Needed: 800 a year of a part that squeezes a slit steel sleeve onto a 22 mm tube, in the adapter stack of a prosthetic leg. Fitters loosen it to turn the joint and tighten it again with a hex key.

- The sleeve's seat is 25.97 mm in diameter and 15 mm long, and ends in a shoulder. It has one slit, 1.5 mm wide.
- A second, equal sleeve begins 1 mm beyond the end of this one, with its own clamp.
- About 6 kN of closing pull is wanted across the gap.
- It lies under trousers, so nothing should reach more than 26 mm from the tube's axis.
- Sweat and rain.

A ring with one gap and one screw closes evenly enough on a sleeve that is itself slit. It is milled from 7075-T6 and anodised black.

The bore is 26 mm and the outside 31, so the band is 2.5 mm thick. It is 14 mm high and stays within the 15 mm seat. A 6 kN pull makes 6,000 / (2.5 × 14) = 171 MPa in the band, and 7075 leaves about 330 MPa for the bending on top.

Two lugs carry an M5 screw 18 mm from the axis. One lug is counterbored 1.5 mm, which gives the head a square seat where it cuts into the ring's curve. The other is tapped, so there is no loose nut. The lugs end at 23 mm. The 1.5 mm slit matches the sleeve's, and both edges of the bore are chamfered to slip on.

The part in OpenSCAD (millimetres):

```openscad
// Clamp collar.

$fn = 96;

eps = 0.01;
EDGE = 0.4;  // broken edges and lead-ins
SLIT = 1.5;
COLLAR_D = 31;
COLLAR_BORE = 26;
COLLAR_H = 14;
LUG_HALF = 7;
LUG_END = 23;
LUG_SCREW = 18;
LUG_SEAT = 5.5;
LUG_ROOT = 3.5;  // fillet between lug and ring

// Where the root fillet runs out into the flat side of the lug.
lug_flat = sqrt(pow(COLLAR_D / 2 + LUG_ROOT, 2) - pow(LUG_HALF + LUG_ROOT, 2));

// Cutter for the lug screw, running from y towards -y.
module drill(y, d, depth) {
    translate([LUG_SCREW, y, COLLAR_H / 2])
        rotate([90, 0, 0])
            cylinder(d = d, h = depth);
}

// Threads are plain, at the major diameter.
module collar_holes() {
    drill(LUG_SEAT + 5, 9, 5);
    drill(LUG_SEAT + eps, 5.5, LUG_SEAT + eps);

    // The threaded hole starts level with the flat of the lug and
    // leaves the thin run-out of the root fillet standing over its edge.
    drill(0, 5, LUG_HALF);
    intersection() {
        drill(0, 5, LUG_HALF + eps);
        translate([lug_flat - 2 * eps, -LUG_HALF - 1, 0])
            cube([LUG_END, LUG_HALF + 2, COLLAR_H]);
    }
}

module collar_plan() {
    // inner corners, where the lug meets the ring
    offset(r = -LUG_ROOT) offset(delta = LUG_ROOT)
        union() {
            circle(d = COLLAR_D);
            // outer corners of the lug
            offset(r = 2) offset(delta = -2)
                translate([0, -LUG_HALF])
                    square([LUG_END, 2 * LUG_HALF]);
        }
}

// Bore with a chamfer at both ends.
module collar_bore() {
    r = COLLAR_BORE / 2;
    rotate_extrude()
        polygon([
            [0, -eps],
            [r + EDGE + eps, -eps],
            [r, EDGE],
            [r, COLLAR_H - EDGE],
            [r + EDGE + eps, COLLAR_H + eps],
            [0, COLLAR_H + eps]
        ]);
}

module collar() {
    difference() {
        linear_extrude(COLLAR_H) collar_plan();
        collar_bore();
        translate([0, -SLIT / 2, -COLLAR_H])
            cube([2 * LUG_END, SLIT, 3 * COLLAR_H]);
        collar_holes();
    }
}

collar();
```
